Inside a hollow robot joint, this part brings the output's angle back to the encoder and guides the wiring through. Distances run along the axis from the output flange's outer end.

- **Output flange:** bore 20.06, from 0.5 to 6.5; it drives the part.
- **Motor shaft:** bore 21.5, from 7.3 to 105.8; spins round it at up to 3,030 rpm and must not touch.
- **Encoder ring:** bore 20, from 106.6 to 110.4, gripped by two M2 set screws.
- **Ball bearing:** bore 20, from 110.9 to 114.9. The part must slide in it as the joint warms.
- **Circuit board:** underside at 115.5, with a 22 mm hole.

Wires and a passing plug need at least 15 mm inside, after a 0.4 mm lining. It carries almost no torque. 1,200 a year.

The shaft's bore limits the outside and the wiring wants the inside, so the wall should be thin. One millimetre leaves an 18 mm bore, or 17.2 with the lining, and still gives the set screws something firm to bite on. I choose 304 stainless tube, which needs no coating.

It is cut to 115 mm, from the flange's seat to the underside of the board, and both ends are chamfered 0.3. Centreless grinding brings the whole outside to 19.96 h6. One diameter then serves all three seats and clears the shaft:

- 0.05 mm per side for adhesive in the flange;
- an easy slide in the encoder ring and the bearing;
- 0.77 mm per side to the spinning shaft.

Steps or grooves would add turning and gain nothing, since the part carries only an angle.

The model, in CadQuery:

```python
"""Large cable tube. z = 0 lies 72 mm in from the output flange's outer end, so the tube runs from z = -71.5 to 43.5; add 72 for the brief's distances."""

import cadquery as cq

LEAD_IN = 0.5  # chamfer on bores, plugs and spigots
EDGE = 0.3  # the same on small shafts and thin rings
SLIP = 0.02  # radial clearance of a pilot; those that centre the motor shaft on the gear are transition fits, H6/js6

out = 72
rear_z, rear = 12, 4
tube = 10
brake_height = 16

TUBE_WALL = 1
REAR_RECESS = 1
CARRIER_FLOOR, BOARD_BOSS_HIGH = 2.5, 3
BOARD = 1.6
SENSOR_GAP = 0.6

# levels along the axis
rear_top = rear_z + rear
brake_z = rear_top - REAR_RECESS
brake_top = brake_z + brake_height
shaft_top = brake_top + 2.8
encoder_top = shaft_top + 2
head_z = encoder_top + SENSOR_GAP
floor_z = head_z + BOARD
floor_top = floor_z + CARRIER_FLOOR
board_z = floor_top + BOARD_BOSS_HIGH
tube_z = -out + LEAD_IN
tube_top = board_z

result = (
    cq.Workplane("XY", origin=(0, 0, tube_z))
    .circle(tube - SLIP)
    .circle(tube - TUBE_WALL)
    .extrude(tube_top - tube_z)
    .faces("<Z or >Z")
    .edges()
    .chamfer(EDGE)
)
```
